The welding cable of a robot arm has to be held down at five places, four of them in the open. Design the clamp.

The cable is 16 mm across and wears a slit rubber sleeve there, 20 mm outside and 26 mm long, which lies on a flat steel face. Datum is the point of that face under the cable's centre line. Two M4 screws, with 7 mm heads, come 16 mm to either side of it. The sleeve should be squeezed by about 1 mm, so that the cable can't creep.

Each clamp holds some 0.5 kg of cable, which the arm's swings load with up to about 15 N in any direction. Weld spatter lands on it, and the cable's sheath must not meet a sharp edge. We need 2,000 a year.

Fifteen newtons is little, so the clamp is a thin strap whose shape does the gripping. It is an arch with two feet, 10 mm wide, from 1 mm stainless 304, which needs no paint that spatter could burn.

Inside, the arch is 19 mm wide and 19 mm high over the flat face. A 20 mm sleeve is therefore squeezed by 1 mm both ways when the feet are drawn down. The sleeve stands 8 mm out past each edge of the strap, so the cable touches only rubber.

The feet have 4.5 mm holes at ±16 mm. The bend at the foot ends 11.5 mm from the centre, which leaves 1 mm beside the screw's head. Foot corners are rounded at 3 mm.

The blank is laser cut and formed over a mandrel, and then tumbled to take off the burr. That needs no press tool.

The model, in CadQuery:

```python
"""Cable clamp."""

import cadquery as cq

CLEARANCE = {3: 3.4, 4: 4.5, 5: 5.5, 6: 6.6, 8: 9, 10: 11, 16: 18}

CLAMP_T, CLAMP_W, CLAMP_HOLES = 1, 10, [(-16, 0), (16, 0)]
CLAMP_R = 9.5


def make_cable_clamp():
    t, half, foot = CLAMP_T, CLAMP_R, 10
    top = 2 * half + t
    clamp = (
        cq.Workplane("XZ")
        # inner side, from the top down to the foot
        .moveTo(0, top - t)
        .lineTo(t, top - t)
        .tangentArcPoint((half, half + t), relative=False)
        .lineTo(half, 2 * t)
        .tangentArcPoint((half + 2 * t, 0), relative=False)
        .lineTo(half + 2 * t + foot, 0)
        # outer side, back up to the top
        .lineTo(half + 2 * t + foot, t)
        .lineTo(half + 2 * t, t)
        .tangentArcPoint((half + t, 2 * t), relative=False)
        .lineTo(half + t, half + t)
        .tangentArcPoint((t, top), relative=False)
        .lineTo(0, top)
        .close()
        .extrude(CLAMP_W / 2, both=True)
        .mirror("YZ", union=True)
    )
    clamp = clamp.edges("|Z and (>X or <X)").fillet(3)
    holes = cq.Workplane("XY").pushPoints(CLAMP_HOLES).circle(CLEARANCE[4] / 2).extrude(t)
    return clamp.cut(holes)


result = make_cable_clamp()
```
